To change a grinding wheel, a technician standing at the machine's side must uncover an opening in the flat lid of a wet grinding chamber, then close it again against spray. From the chamber's centre (x toward the technician, y rearward), the opening runs from x 28 to 400, its front edge slants from y 18 to −197, and at the back it is open to y 232.5, where a fixed sheet begins 1 further on; a wheel guard of 270, centred on (190.5, 233), moves up and down through it. The lid has M4 threads at (408, −150) and (408, 150), other screw heads begin at x 432, and a mirrored opening lies beyond x 0. One person lifts the cover by an M6 knob, and with two openings in each machine the total is 60 a year.

The lid is flat and the cover only has to stop spray, so a flat sheet lying on top is enough. It is laser-cut from 1.9 stainless 304, which needs no coating against water and grit. With no folds it can be turned over, so one piece fits both the opening and its mirror image.

It laps the lid by 16 at the sides and about 14 along the slanted front. At the back it ends at y 232.5, level with the opening. A half-round notch of radius 138 leaves 3 round the moving guard.

Only two screws hold it, both on the outer edge, where the technician can reach them; the inner edge lies on the lid by its own weight. The area is about 0.107 m², so the mass is 0.107 x 1.9 x 7.9 = 1.6 kg, easily lifted with one hand. The knob's hole, at (320, 0), lies toward the technician's side.

The part in build123d (millimetres):

```python
"""Hood hatch."""

import math
from collections import namedtuple
from build123d import *

SHEET = 1.9
CHUCK_R = 220
CHUCK_ANGLES = (270, 30, 150)  # loading, coarse and fine position
WHEEL_D = 250
WHEEL_RIM = 4
ADD, CUT = Mode.ADD, Mode.SUBTRACT
RIGHT = (1, 0, 0)
BACK = (0, 1, 0)
UP = (0, 0, 1)
DOWN = (0, 0, -1)
HERE, BOTH = Location(), (-1, 1)
CLEAR = {3: 3.4, 4: 4.5, 5: 5.5, 6: 6.6, 8: 9, 10: 11, 12: 13.5, 16: 17.5}
HEAD = {3: 5.5, 4: 7, 5: 8.5, 6: 10, 8: 13, 10: 16, 12: 18, 16: 24}
Screws = namedtuple("Screws", "kind d length seats")


def frame(origin, z=UP, x=None):
    """A place at origin whose z and x point these ways."""
    return Location(Plane(origin, x_dir=x or (BACK if abs(z[0]) > 0.5 else RIGHT), z_dir=z))


def places(at):
    """One place or point, or a list of them, as a list of places."""
    return [p if isinstance(p, Location) else Location(p) for p in (at if isinstance(at, list) else [at])]


def each(outer, inner):
    return [a * b for a in places(outer) for b in places(inner)]


def polar(r, angle, z=0):
    return (r * math.cos(math.radians(angle)), r * math.sin(math.radians(angle)), z)


def grid(xs, ys, zs=0):
    xs, ys, zs = (v if isinstance(v, (tuple, list, range)) else [v] for v in (xs, ys, zs))
    return [(x, y, z) for x in xs for y in ys for z in zs]


def outline(points):
    """A face through corners (u, v) or (u, v, radius)."""
    corners, edges = [], []
    for before, corner, after in zip(points[-1:] + points[:-1], points, points[1:] + points[:1]):
        at, r = Vector(corner[:2]), corner[2] if len(corner) > 2 else 0
        a, b = (Vector(before[:2]) - at).normalized(), (Vector(after[:2]) - at).normalized()
        half = math.radians(a.get_angle(b)) / 2
        corners.append([at + a * (r / math.tan(half)), at + (a + b).normalized() * (r / math.sin(half) - r), at + b * (r / math.tan(half))] if r else [at])
    for corner, after in zip(corners, corners[1:] + corners[:1]):
        if len(corner) == 3:
            edges.append(Edge.make_three_point_arc(*corner))
        if (after[0] - corner[-1]).length > 1e-6:
            edges.append(Edge.make_line(corner[-1], after[0]))
    return Face(Wire(edges))


def prism(points, span, axis="z", at=HERE, mode=ADD):
    """Extrudes an outline over span: points are (x, y) along z, (y, z) along x, (x, z) along y."""
    plane, way = {"z": (Plane.XY, 1), "x": (Plane.YZ, 1), "y": (Plane.XZ, -1)}[axis]
    for place in places(at):
        start = Plane(place * plane.offset(way * span[0]).location)
        with BuildSketch(start) as section:
            add(outline(points))
        extrude(section.sketch, amount=way * (span[1] - span[0]), dir=start.z_dir, mode=mode)


def disc(d, z0, z1, at=HERE, mode=ADD):
    with Locations(*each(at, (0, 0, (z0 + z1) / 2))):
        Cylinder(d / 2, abs(z1 - z0), mode=mode)


def bore(d, z0, z1, at=HERE):
    disc(d, z0, z1, at, CUT)


def screws(d, length, points, way=UP, kind="Cap"):
    """A set of screws whose heads bear at these points and look this way."""
    return Screws(kind, d, length, [frame(p, way) for p in points])


def holes(joint, at=HERE, sunk=0):
    """Clearance holes for a set of screws, counterbored over the heads by sunk."""
    bore(CLEAR[joint.d], -joint.length, 0, each(at, joint.seats))
    if sunk:
        bore(HEAD[joint.d] + (1 if joint.d < 8 else 2), 0, sunk, each(at, joint.seats))


GUARD_D = 270
GRIND_SPOT = Vector(polar(CHUCK_R, CHUCK_ANGLES[1]))
HEADS = {name: Pos(side * GRIND_SPOT.X, GRIND_SPOT.Y + (WHEEL_D - WHEEL_RIM) / 2) for name, side in (("coarse", 1), ("fine", -1))}  # each rim crosses its chuck's axis
HOOD_SPLIT = HEADS["fine"].position.Y
HATCH_X, HATCH_LAP, HATCH_KNOB = (28, 400), 16, (320, 0)
HATCH_SCREWS = [screws(4, 10, grid(s * (HATCH_X[1] + HATCH_LAP / 2), (-150, 150), 2 * SHEET), kind="Button") for s in BOTH]
KNOB_SCREW = screws(6, 14, [(0, 0, -SHEET)], DOWN)


def hatch_outline(lap=0):
    inner, outer, slope = HATCH_X[0] - lap, HATCH_X[1] + lap, math.tan(math.radians(30))
    return [(inner, HOOD_SPLIT - 0.5), *[(x, 34 - lap - x * slope, 6) for x in (inner, outer)], (outer, HOOD_SPLIT - 0.5)]


with BuildPart() as p:
    prism(hatch_outline(HATCH_LAP), (SHEET, 2 * SHEET))
    bore(GUARD_D + 6, SHEET, 2 * SHEET, HEADS["coarse"])
    bore(CLEAR[KNOB_SCREW.d], SHEET, 2 * SHEET, HATCH_KNOB)
    holes(HATCH_SCREWS[1])

result = p.part
```
